This bolt is the pivot of one jaw in a heavy bolt cutter. There are two in each tool: 20,000 a year.

The stack, measured from the front strap's outer face:
- 0 to 10 mm: front strap, with a 20 mm hole. A rounded corner of 2.5 mm radius reaches 12.1 mm from the axis on one side.
- Then the jaw, 16 mm thick, with a 20 mm bore that turns on the bolt through about 12°.
- Then the rear strap, 10 mm, with a 20 mm hole.
- Then a 3 mm washer and an M16 locknut 19.6 mm high.

Requirements:
- The jaw pushes sideways with 110 kN, and each strap takes half.
- The jaw needs 0.1 mm of side play, although plate thickness varies. The nut must be able to set it.
- Only the nut side is open to a spanner.
- It must survive wet, gritty work, and come out again when the jaws are changed.

Bending decides the steel. Taken as a loose pin, the bolt sees 55 kN × (5 + 4) mm = 495 N·m, which is 645 MPa on a 19.85 mm shank. I cold head it in 23MnB4 and harden it to class 10.9, with a yield of about 940 MPa. The thread is rolled and the bolt blackened. The shank leaves 0.15 mm of play in the 20 mm bores.

The shank is 35 mm long, while the stack with its play is 36.1 mm. It therefore ends 1.1 mm inside the rear strap, and the nut bears on the plates and not on a shoulder. That lets the nut set the side play whatever the plates measure. At 62 mm under the head the thread stands 3.3 mm out of the locknut.

The head is a low dome, 25 mm across and 5 mm high, with nothing for a spanner. A nib under it, reaching 11.7 mm from the axis, sits in the strap's corner and holds the bolt while the nut turns. It is 7 mm long, so it stays clear of the jaw.

CAD program (CadQuery, mm):

```python
"""Jaw bolt."""

import math
import cadquery as cq

JAW_BORE = 20
PLAY = 0.15  # off the bolts' shanks
JAW_T = 16
STRAP_T = 10
DOME_D, DOME_RIM, DOME_H = 25, 3, 5
NIB_TO, NIB_R, NIB_L = 11.7, 2.5, 7  # under the round head, which it keeps from turning
JAW_THREAD, JAW_SHANK, JAW_BOLT_L = 16, JAW_T + 2 * STRAP_T - 1, 62  # the shoulder ends inside the rear strap, so the nut takes up the plates' scatter
PITCH = {10: 1.5, 16: 2}  # ISO 261 coarse
POINT = {d: 0.6 * pitch for d, pitch in PITCH.items()}  # tips are chamfered to the thread's core, ISO 4753


def nibbed(d, reach):
    """A circle drawn out along +X to a rounded nib."""
    lean = math.acos((d / 2 - NIB_R) / (reach - NIB_R))
    heel = (d / 2 * math.cos(lean), d / 2 * math.sin(lean))
    toe = (reach - NIB_R + NIB_R * math.cos(lean), NIB_R * math.sin(lean))
    return (
        cq.Workplane("XY")
        .moveTo(*heel)
        .threePointArc((-d / 2, 0), (heel[0], -heel[1]))
        .lineTo(toe[0], -toe[1])
        .threePointArc((reach, 0), toe)
        .close()
    )


def shank(d, plain, thread, length):
    """Profile of a shoulder and the chamfered thread beyond it, from the head down."""
    return [(d / 2, -plain), (thread / 2, -plain), (thread / 2, POINT[thread] - length), (thread / 2 - POINT[thread], -length), (0, -length)]


d = JAW_BORE - PLAY
rise = DOME_H - DOME_RIM
dome_r = ((DOME_D / 2) ** 2 + rise ** 2) / (2 * rise)
bolt = (
    cq.Workplane("XZ")
    .moveTo(0, DOME_H)
    .radiusArc((DOME_D / 2, DOME_RIM), dome_r)
    .lineTo(DOME_D / 2, 0)
    .lineTo(d / 2, 0)
    .polyline(shank(d, JAW_SHANK, JAW_THREAD, JAW_BOLT_L), includeCurrent=True)
    .close()
    .revolve(360, (0, 0), (0, 1))
    .union(nibbed(d, NIB_TO).extrude(-NIB_L))
)

result = bolt
```
